This cover closes the open side of a flooded rack guide in an underwater robot and supports the outer end of the gear that drives the rack. Taken from the gear's axis, x forward and y up, the guide's face is 48 mm long from x = -24 to 24, runs from y = -35 to 20, and has a nose 16 high that goes back another 17 at y = -11.7; it offers M3 threads at (-19.5, 15.5), (-19.5, -27.5), (20, -1) and (-4, -27.5), and 3 mm dowels standing 4 mm proud at (-11, -23) and (19.5, 15.5). The gear's journal turns in a bought plastic bush, 10 mm outside, 4 long, with a flange 15 by 1, under about 80 N; a flat frame cheek is screwed against the outer face, and five covers are needed a year.

The cover is also one wall of the rack's way, so it wants a flat, slippery face: acetal sheet, 4 mm thick, as long as the bush and the dowels' free ends. The laser cuts the outline, which follows the guide's, nose included, so that the rack is covered over its whole way.

The holes that set the gear's position are milled afterwards, in one set-up. The bush gets a 10 mm seat with a recess 15.4 wide and 1 deep on the gear's side. Its flange lies flush there, and the gear keeps it from working out. At 80 N the bush sees 80 / (8 × 4) = 2.5 MPa on its 8 mm bore.

Dowel holes of 3.1 mm locate the cover and still let it lift off by hand. The four screw holes are 3.4 mm, so the screws only clamp. They pass through the cheek as well, which backs the sheet.

The model, in build123d:

```python
"""Guide cover."""

from build123d import *

M3_CLEAR = 3.4
MODULE = 1
TEETH = 17
PITCH_R = MODULE * TEETH / 2
RACK_H = 8
RACK_TIP = 0.8
RACK_Y = RACK_TIP - PITCH_R - RACK_H / 2
GUIDE_HALF = 24
GUIDE_TOP = 20
GUIDE_BOTTOM = -35
GUIDE_R = 3.5
NOSE_L, NOSE_H, NOSE_ROOT_R = 17, 16, 3.5  # the guide's nose, and the radius where it meets the body
COVER_T = 4
COVER_SCREWS = [(-19.5, 15.5), (-19.5, -27.5), (20, -1), (-4, -27.5)]
DOWELS = [(-11, -23), (19.5, 15.5)]
DOWEL_SLIP = 3.1  # the cover lifts off its dowels
BUSH = (8, 10, 4, 15, 1)  # flanged bush: bore, outside, length, flange, its thickness
BUSH_SINK_D = 15.4  # its flange is shut in between cover and gear
FLIP = Rot(180, 0, 0)


def guide_outline():
    with BuildSketch() as outline:
        with Locations((0, (GUIDE_TOP + GUIDE_BOTTOM) / 2)):
            RectangleRounded(2 * GUIDE_HALF, GUIDE_TOP - GUIDE_BOTTOM, GUIDE_R)
        with Locations((-GUIDE_HALF, RACK_Y)):
            RectangleRounded(2 * NOSE_L, NOSE_H, 2)
        fillet([v for v in outline.vertices() if abs(v.X + GUIDE_HALF) < 0.01 and abs(v.Y - RACK_Y) < NOSE_H / 2 + 0.01], NOSE_ROOT_R)
    return outline.sketch


with BuildPart() as cover:
    extrude(guide_outline(), amount=COVER_T)
    with Locations(FLIP):
        CounterBoreHole(BUSH[1] / 2, BUSH_SINK_D / 2, BUSH[4])
    with Locations(*COVER_SCREWS):
        Hole(M3_CLEAR / 2)
    with Locations(*DOWELS):
        Hole(DOWEL_SLIP / 2)

result = cover.part
```
